Twelve of these stand round an upright vessel each year, 30° apart, and hold up a ring that carries a service gallery. Heights are from the hall floor and radii from the vessel's axis. The vessel wall is at 1,450 mm radius. Below, each rests on a steel lid at 10,460 mm. Above, it supports the ring's floor, whose underside is at 12,420 mm and whose edge is at 1,740 mm radius. The gallery overhangs to one side, so a single support may see about 30 kN. Three of them also hold light beams or a stay for a small platform and a 250 kg hand hoist. The place is indoors and dry.

The load arrives up to 290 mm outside the vessel wall, so the support is widest at the top. It reaches 1,735 mm radius there, 5 mm short of the ring floor's edge, which leaves a ledge for the weld. At the foot it narrows to 150 mm.

The moment is 30 kN × 0.285 m = 8.6 kN m. Spread over a weld 1,960 mm high, that puts only a few kilonewtons across the vessel wall, and the lid takes the downward push.

I flame-cut it from 100 mm S355 as a four-cornered plate with straight edges. That thickness is far above what the 30 kN needs. Its broad faces and edge let the platform's beams and the stay be welded straight on. The ribs are painted with the vessel after welding.

The part in CadQuery (millimetres):

```python
"""Rib, drawn lying flat: x is the radius from the vessel's axis, y the height above the hall floor."""

import cadquery as cq

COURSE = 1500  # rings are welded from rolled plates of the cutting table's width
VESSEL_R = 1450
VESSEL_Z = 2900
SHIELD_COURSES = 5
SHIELD_LID_T = 60
SHIELD_H = SHIELD_COURSES * COURSE
SHIELD_TOP = VESSEL_Z + SHIELD_H + SHIELD_LID_T
RIB_T = 100
RIB_FOOT_R = 1600
COLLAR_R = 1740
COLLAR_Z = 12420


def make_rib():
    return (
        cq.Workplane("XY")
        .workplane(offset=-RIB_T / 2)
        .polyline([(VESSEL_R, SHIELD_TOP), (RIB_FOOT_R, SHIELD_TOP), (COLLAR_R - 5, COLLAR_Z), (VESSEL_R, COLLAR_Z)])
        .close()
        .extrude(RIB_T)
    )


result = make_rib()
```
